Design the left side arm of a pair of reading glasses. It should hold an adult head 140 mm wide with 0.2 to 0.8 N, hook behind the ear, and fold inward behind the front.

Sizes are from the hinge's vertical pivot, which stands 66.4 mm from the head's centre plane: x outward, y forward, z up from mid-hinge. The head touches about 95 mm behind the pivot. The arm carries a steel hinge leaf along its inner face, from y 1.4 to −5.2, with its outer side at x 2.1 to 2.7; a flared anchor, 2.4 mm tall, reaches out to x 3.9. When open, the arm stops against the frame's flat end face at y 1.9, which is 5.7 mm high and ends at x 4.6.

Folded, it may reach 137 mm from the pivot and 45 mm below it. A hand may load the tip with 1 N in any direction. It lies on skin; 100,000 a year.

The grip has to come from the arm itself, since nothing in the hinge springs. PA6 is soft enough to bend that far and tough enough to come back, and moulding it over the hinge leaf locks the anchor in.

The arm is 2.9 mm thick and 6 mm tall at its square front end, which is the open stop. Its outer face bows out to about x 9.1, then the arm turns in, so at 95 mm back its inner face is 63.5 mm from the head's centre plane. The head spreads it by 6.5 mm: with a modulus of 1,700 MPa, 6.5 x 3 x 1,700 x 9 / 95³ = 0.35 N.

One newton sideways at the tip gives about 16 MPa just behind the leaf. Behind the ear the arm reaches 40 mm below the pivot's origin and broadens to about 6.5 mm, for a broad contact. The long edges are rounded to 1 mm for the skin. A shallow seam line, 0.1 mm deep, crosses it halfway.

CAD program (CadQuery, mm):

```python
"""Temple left."""

import cadquery as cq

SEAT_Y = 1.9
KNUCKLE_R, FORK_TOP, FORK_LOW, SLOT_END = 1.4, 1.5, -2.3, -3.8
EYE_T = 1.4
FORK_GAP = EYE_T + 0.02
LEAF = [(-KNUCKLE_R, 0), (-0.6, -2.5), (1.3, -5.2), (2.7, -5.2), (2.1, KNUCKLE_R), (0, KNUCKLE_R)]
LEAF_R = 1.5
TEMPLE_ANCHOR = (2.2, 4, 1.9)
ANCHOR_H, TEMPLE_ANCHOR_AT = 2.4, (2, -3.4)
SCREW_D = 1.4
SCREW_HOLE = 1.5
BOW = [(3.3, SEAT_Y, 2.9), (5.3, -20, 2.8), (7.3, -42, 2.8), (7.3, -64, 2.9), (3.6, -83, 3), (-5, -102.5, 3.3), (-18.5, -127.5, 4)]  # x, y, thickness
PROFILE = [(SEAT_Y, 3, -3), (-20, 1.5, -4), (-42, -1.3, -6.3), (-64, -5, -9.6), (-83, -9.6, -14.6), (-102.5, -19.3, -26.2), (-120, -31, -39.1)]  # y, top, bottom
TEMPLE_R, TIP_ROUND = 1, 2.2
SEAM_Y, SEAM_W, SEAM_DEPTH = -66, 0.3, 0.1


def anchor(neck, flare, length):
    """The dovetail by which the plastic holds a hinge half."""
    return [(-neck / 2, 0), (neck / 2, 0), (flare / 2, length), (-flare / 2, length)]


def handed(part, side):
    return part if side > 0 else part.mirror("YZ")


def make_temple_hinge():
    # A fork on a short leaf: a plain friction hinge, with no spring inside
    base = cq.Workplane("XY", origin=(0, 0, FORK_LOW))
    leaf = (
        base.polyline(LEAF).close().extrude(FORK_TOP - FORK_LOW)
        .edges("|Z")
        .edges(cq.selectors.BoxSelector((-1, -6, FORK_LOW), (2, -2, FORK_TOP)))
        .fillet(LEAF_R)
    )
    knuckle = cq.Workplane("XY", origin=(0, 0, FORK_LOW)).circle(KNUCKLE_R).extrude(FORK_TOP - FORK_LOW)
    # the slot for the eye
    slot = cq.Workplane("XY").box(10, 10, FORK_GAP, centered=(True, False, True)).translate((0, SLOT_END, 0))
    dovetail = (
        cq.Workplane(cq.Plane((*TEMPLE_ANCHOR_AT, -ANCHOR_H / 2), xDir=(0, -1, 0), normal=(0, 0, 1)))
        .polyline(anchor(*TEMPLE_ANCHOR)).close()
        .extrude(ANCHOR_H)
    )
    return (
        leaf.union(knuckle).cut(slot).union(dovetail)
        .copyWorkplane(cq.Workplane("XY", origin=(0, 0, FORK_TOP)))
        .cboreHole(SCREW_D, SCREW_HOLE, FORK_TOP)  # clear above, tapped below
    )


def blade(inset=0):
    """The right temple: its profile, bowed as seen from above."""
    upper = cq.Edge.makeSpline([cq.Vector(-30, y, top - inset) for y, top, _ in PROFILE])
    lower = cq.Edge.makeSpline([cq.Vector(-30, y, bottom + inset) for y, _, bottom in PROFILE])
    tip = cq.Edge.makeSpline(
        [upper.endPoint(), lower.endPoint()],
        tangents=[upper.tangentAt(1) * TIP_ROUND, lower.tangentAt(1) * -TIP_ROUND],
        scale=False,
    )
    butt = cq.Edge.makeLine(lower.startPoint(), upper.startPoint())
    profile = cq.Wire.assembleEdges([upper, tip, lower, butt])
    side_view = cq.Workplane("YZ").newObject([profile]).toPending().extrude(60)

    inner, outer = [
        cq.Edge.makeSpline([cq.Vector(x + way * (t / 2 - inset), y, -50) for x, y, t in BOW])
        for way in (-1, 1)
    ]
    bow = cq.Wire.assembleEdges([
        inner,
        cq.Edge.makeLine(inner.endPoint(), outer.endPoint()),
        outer,
        cq.Edge.makeLine(outer.startPoint(), inner.startPoint()),
    ])
    top_view = cq.Workplane("XY").newObject([bow]).toPending().extrude(100)

    # the long edges and the tip, but not the butt
    return side_view.intersect(top_view).edges("not(|X or >Y)").fillet(TEMPLE_R - inset)


def make_temple(side):
    # Solid polyamide from end to end, with no core wire and no joint under the seam
    seam = cq.Workplane("XY").box(30, SEAM_W, 30).translate((0, SEAM_Y, 0))
    temple = blade().cut(seam).union(blade(SEAM_DEPTH)).cut(make_temple_hinge())
    return handed(temple, side)


result = make_temple(-1)
```
